This part closes the top of a floor-standing chiller cabinet in a clean area. Measure x from the cabinet's middle, y rearward from its front face and z from the floor.

- The front panel's top is level at z 950 and ends at y 28.7.
- The side panels' outer faces are at x ±188.5 and their upper edges at z 947.5. Notches 6 mm wide, open at the top, let them pass the cover's screws. They are lowered out for service, so the cover must overlap them without gripping their edges.
- The rear panel's outer face is at y 868.7. Screw heads and a cable gland stand out from it up to z 927.
- The frame offers M4 threads at x ±187.3, z 942.5, at y 78, 456 and 834 on each side, facing outward.
- It must wipe clean, come off with a screwdriver and be earthed.
- 400 are needed a year.

The cover has to lap over three panels and meet the fourth edge to edge. One sheet of 1.2 mm DC01, laser-cut, folded and powder-coated white, does this without dies, which 400 a year would hardly repay.

It is 380 mm wide and runs from y 29 to y 870.4, which leaves a 0.3 mm seam at the front panel. That edge stays flat. The other three carry 15 mm flanges. At the sides they clear the panels by 0.3 mm and overlap them by 12.5 mm. Tight screws close that gap and grip the panel, which the cover must not do: as drawn, the three on its side must be loosened by a turn, 0.7 mm, before it can drop out from under the cover. To cure this, steel rings 9 mm across and 1.6 mm thick must be glued inside the side flanges, round the holes, to hold them off the frame, and the panels' notches widened from 6 to 12 mm to pass the rings. A panel with a coat on each face is about 1.3 mm thick, so it then stays free with the screws tight. The rear flange ends at z 935, above the gland.

The rear flange clears the rear panel by 0.5 mm. With its outer face at y 870, level with the back of the cabinet's base, it would clear the panel by only 0.1 mm, which two coats of powder, each 0.06 mm or more, fill.

Six 4.5 mm holes sit halfway down the side flanges, facing the frame's threads, so the top has no screws to collect dirt. A toothed washer under one screw on each side can bite through the paint for the earth. The flange corners stay open by 0.4 mm and need no welding.

The part in build123d (millimetres):

```python
"""Top cover, drawn upside down: its upper face lies on z = 0 and its flanges rise from there. y is the cabinet's, and x runs the other way."""

from build123d import *

X, Y, Z = Vector(1, 0, 0), Vector(0, 1, 0), Vector(0, 0, 1)
CUT, SIDES = Mode.SUBTRACT, (-1, 1)
CLEAR_M4 = 4.5
COVER_WASHER = (8, 4.3, 0.5)
WIDTH, DEPTH, HEIGHT = 380, 870, 950
SKIN, GAP, CORNER_GAP = 1.2, 0.3, 0.4  # sheet, and the gaps at seams and between flanges
RETURN, TOP_FLANGE = 29, 15
SEAM_Z = 543
TOP_SCREW_YS, TOP_SCREW_Z = (78, 456, 834), 942.5
SIDE_SCREW_YS, LOW_SCREW_Z = (64, 456, 834), 129.5
FRONT_SCREW_X, FRONT_SCREW_Z = 120, 936
RETURN_SCREW_Y, RETURN_SCREW_Z = 15, 917
BASE_SCREW_X = 157.5
SEAM_SCREW_Y = 20
REAR_SCREW_X = 170
REAR_SCREW_ZS = (150, 240, 640, 790, 895)
COVER_PLAY = 0.5
SHEET = 2.5
BASE_X = WIDTH / 2 - 2 * SKIN - GAP
BASE_YS = (6, DEPTH)
FRAME_PLAY = 2.5  # between the frame and the rear wall of the cabinet's base
POST_YS = (BASE_YS[0] + SHEET, BASE_YS[1] - SHEET - FRAME_PLAY)
SIDE_X = BASE_X + SKIN
MID_Y = sum(POST_YS) / 2
REAR_Y = POST_YS[1] + SHEET
LOWER_X, UPPER_X = SIDE_X + COVER_PLAY, SIDE_X + GAP
RAIL_ZS = (249, 536.5, 902.5)
BOX_SHELF_YS = (12, 281)
TANK_SHELF_Z, BOX_SHELF_Z = RAIL_ZS[0] + 2 * SHEET, RAIL_ZS[1] + 2 * SHEET
DECK_Z = 95
CONTROL_X, HANDLE_Z, STOP_Z = 109, 766, 660
CATCH_Y = 137
CATCH_SCREW = (20, 18)
GAUGE = (-133, 499)
GAUGE_SCREWS = 42
PLATE_SCREW_ZS = (170, 220, 810, 920)
TANK_H = 320
FOAM = 20
RIM_T = 6
LID_GASKET = 3
GASKET = 2
FLANGE_T = 8
LID_T = 8
TANK_Z = TANK_SHELF_Z + FOAM
RIM_Z = TANK_Z + TANK_H
LID_Z = RIM_Z + RIM_T + LID_GASKET
LID_TOP = LID_Z + LID_T
FLANGE_Z = LID_TOP + GASKET
FLANGE_TOP = FLANGE_Z + FLANGE_T
HEATER = (65, 505)
HEATER_CAP = (84, 70, 60, 1)
PUMP = (45, 720)
MOTOR_Z = 672
MOTOR_AD = 124
MOTOR_BOX = 98
MOTOR_BOX_Z = 102
COMPRESSOR = (50, 165)
COMP_D = 165
MOUNT_H = 20
COMP_Z = DECK_Z + MOUNT_H
COMP_BOX = (70, 80, 35)
COMP_BOX_Z = 230
STAND_SCREW_XS = (-71, -37)
STAND_SCREW_ZS = (530.5, 551)
BOX_X, BOX_YS, BOX_TOP = 155, (32, 275), 900
BOX_SCREW_X, BOX_SCREW_YS = 115, (55, 135)
PANEL_X, PANEL_ZS, PANEL_T, PANEL_POST = 148, (552, 890), 2, 12  # mounting plate
PANEL_Y = BOX_YS[1] - PANEL_POST - PANEL_T
INVERTER = (-110, 780)
INVERTER_HOLES = (60, 131)
UPPER_RAIL, LOWER_RAIL, DUCT = (-1.5, 795, 144), (6, 615, 265), (-1.75, 690, 137.5)  # x, z, length
STOP_SCREWS = (240, 26)
CHEEK_SCREW_Y = 37.5
CHEEK_SCREW_ZS = (600, 860)
ROOF_STRIP_W = 18
ROOF_SCREW_X = 40
JUNCTION_WALL = 2
JUNCTION_R = 6
ENTRY_Z, ENTRY_XS, FLOOR_GLAND = 875, (20, 52, CONTROL_X), (15, 80)  # pump, heater and mains; compressor


def at(point, axis=Z, across=None):
    """A place whose z lies along axis."""
    return Location(Plane(point, x_dir=across or (Y if abs(axis.X) > 0.9 else X), z_dir=axis))


def front(x, z, y=0):
    return at((x, y, z), -Y, X)


def rear(x, z, y):
    return at((x, y, z), Y, -X)


def inward(side, x, z, y=MID_Y):
    return at((side * x, y, z), -side * X, -side * Y)


def corners(place, size, z=0):
    return [place * Pos(u * size[0] / 2, v * size[1] / 2, z) for u in SIDES for v in SIDES]


def grown(size, by):
    return size[0] + by, size[1] + by


def behind(places, grip):
    """The far ends of screws, where their nuts or posts sit."""
    return [place * at((0, 0, -grip), -Z) for place in places]


TOP_AT = at((0, 0, HEIGHT), -Z, -X)
ROOF_STRIP_AT = Pos(0, BOX_YS[0] + ROOF_STRIP_W / 2, BOX_TOP)
HEATER_CAP_AT = Pos(*HEATER, FLANGE_TOP)
COMP_AT = Pos(*COMPRESSOR, COMP_Z)
PANEL_AT = front(0, sum(PANEL_ZS) / 2, PANEL_Y + PANEL_T)
INVERTER_AT = front(*INVERTER, PANEL_Y)
MOTOR_GLANDS_AT = [rear(ENTRY_XS[0], ENTRY_Z, BOX_YS[1]), Pos(PUMP[0], PUMP[1] - MOTOR_AD + 24, MOTOR_Z + MOTOR_BOX_Z + MOTOR_BOX / 2)]
LOAD_GLANDS_AT = [
    rear(ENTRY_XS[1], ENTRY_Z, BOX_YS[1]),
    HEATER_CAP_AT * Pos(0, 0, sum(HEATER_CAP[2:])),
    at((*FLOOR_GLAND, BOX_SHELF_Z - SHEET), -Z),
    COMP_AT * Pos(0, -(COMP_D + COMP_BOX[2]) / 2, COMP_BOX_Z + COMP_BOX[1] / 2),
]
JUNCTIONS = {  # the middle of each terminal box's rim, its size, its depth and its gland
    "motor box": (front(PUMP[0], MOTOR_Z + MOTOR_BOX_Z, PUMP[1] - MOTOR_AD + JUNCTION_WALL), (MOTOR_BOX, MOTOR_BOX), MOTOR_AD / 2, MOTOR_GLANDS_AT[1]),
    "compressor box": (COMP_AT * front(0, COMP_BOX_Z, JUNCTION_WALL - COMP_D / 2 - COMP_BOX[2]), COMP_BOX[:2], COMP_BOX[2], LOAD_GLANDS_AT[3]),
}
BOX_WALL = BOX_X - SKIN
M4X8 = {
    "base": [front(s * BASE_SCREW_X, LOW_SCREW_Z, BASE_YS[0]) for s in SIDES],
    "port plates": [rear(s * REAR_SCREW_X, z, REAR_Y) for s in SIDES for z in PLATE_SCREW_ZS],
    "gauge": [front(-REAR_SCREW_X, GAUGE[1] + s * GAUGE_SCREWS / 2, BASE_YS[0]) for s in SIDES],
    "stand": [rear(x, STAND_SCREW_ZS[1], BOX_SHELF_YS[1] + SHEET) for x in STAND_SCREW_XS],
    "header": [front(x, STAND_SCREW_ZS[0], BOX_SHELF_YS[1]) for x in STAND_SCREW_XS],
    "box": [Pos(s * BOX_SCREW_X, y, BOX_SHELF_Z + SKIN) for s in SIDES for y in BOX_SCREW_YS],
    "panel": corners(PANEL_AT, (2 * PANEL_X - 20, PANEL_ZS[1] - PANEL_ZS[0] - 16), PANEL_T),
    "rails": [front(x + s * (length / 2 - 20), z, PANEL_Y - 1) for x, z, length in (UPPER_RAIL, LOWER_RAIL, DUCT) for s in SIDES],
    "inverter": corners(INVERTER_AT, INVERTER_HOLES, 3),
    "stop": [at((BOX_X, STOP_SCREWS[0], STOP_Z + s * STOP_SCREWS[1]), X) for s in SIDES],
    "cheeks": [front(s * REAR_SCREW_X, z, BASE_YS[0]) for s in SIDES for z in REAR_SCREW_ZS[2::2]],
    "box sides": [at((s * BOX_WALL, CHEEK_SCREW_Y, z), -s * X, -Y) for s in SIDES for z in CHEEK_SCREW_ZS],
    "stop arm": [inward(1, BOX_WALL - SHEET, STOP_Z + s * STOP_SCREWS[1], CHEEK_SCREW_Y) for s in SIDES],
    "box roof": behind([ROOF_STRIP_AT * Pos(s * ROOF_SCREW_X, 0) for s in SIDES], SKIN),
    "interlock": [at((BOX_X, CATCH_Y + CATCH_SCREW[0], HANDLE_Z + s * CATCH_SCREW[1]), X) for s in SIDES],
    "rear": [rear(s * REAR_SCREW_X, z, REAR_Y + SKIN) for s in SIDES for z in REAR_SCREW_ZS],
    "sides": [at((s * SIDE_X, y, LOW_SCREW_Z), s * X) for s in SIDES for y in SIDE_SCREW_YS],
    "lower": [at((s * LOWER_X, RETURN_SCREW_Y, LOW_SCREW_Z), s * X) for s in SIDES],
    "seam": [Pos(s * FRONT_SCREW_X, SEAM_SCREW_Y, SEAM_Z - GAP) for s in SIDES],
    "upper": [p for s in SIDES for p in (front(s * FRONT_SCREW_X, FRONT_SCREW_Z), at((s * UPPER_X, RETURN_SCREW_Y, RETURN_SCREW_Z), s * X))],
    "top": [at((s * WIDTH / 2, y, TOP_SCREW_Z), s * X) for s in SIDES for y in TOP_SCREW_YS],
    **{key: corners(rim, grown(size, -2 * JUNCTION_R), JUNCTION_WALL) for key, (rim, size, *_) in JUNCTIONS.items()},
}
BONDING = {"sides": (2, 5), "top": (2, 5), "lower": (0, 1), "rear": (0, 5)}  # toothed washers under these screws earth each cover through its paint
M4X8 |= {key: [place * Pos(0, 0, COVER_WASHER[2] * (k in picks)) for k, place in enumerate(M4X8[key])] for key, picks in BONDING.items()}


def block(xs, ys, zs, mode=Mode.ADD):
    with Locations((min(xs), min(ys), min(zs))):
        Box(*(max(v) - min(v) for v in (xs, ys, zs)), align=Align.MIN, mode=mode)


def rod(d, zs, *places, mode=Mode.ADD):
    with Locations(*(place * Pos(0, 0, sum(zs) / 2) for place in places or [Pos()])):
        Cylinder(d / 2, max(zs) - min(zs), mode=mode)


def bore(d, zs, *places):
    rod(d, zs, *places, mode=CUT)


def seen_from(place, others):
    return [place.inverse() * other for other in others]


def holes(d, screws, place, deep=12):
    """Holes for these screws in the piece that lies at place."""
    bore(d, (-deep, 0.5), *seen_from(place, screws))


def both(half):
    return -half, half


def flange(side, face, span, high, t, wall=None):
    """A flange folded up, with an inside radius of t, from sheet that lies on z = 0. face: its outer face; wall: its span above the bend."""
    way, across_x = (1 if side[0] == "+" else -1), side[1] == "x"
    plane, sign = (Plane.XZ, -1) if across_x else (Plane.YZ, 1)
    with BuildSketch(plane.offset(sign * span[0])) as bend:
        with Locations((face - way * 2 * t, 2 * t)):
            Circle(2 * t)
            Circle(t, mode=CUT)
        with Locations((face - way * t, t)):
            Rectangle(2 * t, 2 * t, mode=Mode.INTERSECT)
    extrude(bend.sketch, sign * (span[1] - span[0]))
    sizes = (face, face - way * t), wall or span
    block(*(sizes if across_x else sizes[::-1]), (2 * t, high))


def folded(xs, ys, t, highs):
    """A sheet of outer sizes xs and ys, with flanges of these heights on the sides named. At corners the x flanges cover the others."""
    def span(axis, inset):
        low, high = xs if axis == "x" else ys
        return low + inset * (f"-{axis}" in highs), high - inset * (f"+{axis}" in highs)

    block(span("x", 2 * t), span("y", 2 * t), (0, t))
    for side, high in highs.items():
        along, inset = ("y", 0) if side[1] == "x" else ("x", t + CORNER_GAP)
        flange(side, span(side[1], 0)[side[0] == "+"], span(along, 2 * t), high, t, span(along, inset))


with BuildPart() as cover:
    # The rear flange clears the rear panel by COVER_PLAY, which leaves room for both coats of powder
    folded(both(WIDTH / 2), (RETURN, REAR_Y + 2 * SKIN + COVER_PLAY), SKIN, dict.fromkeys(("-x", "+x", "+y"), TOP_FLANGE))
    holes(CLEAR_M4, M4X8["top"], TOP_AT)

result = cover.part
```
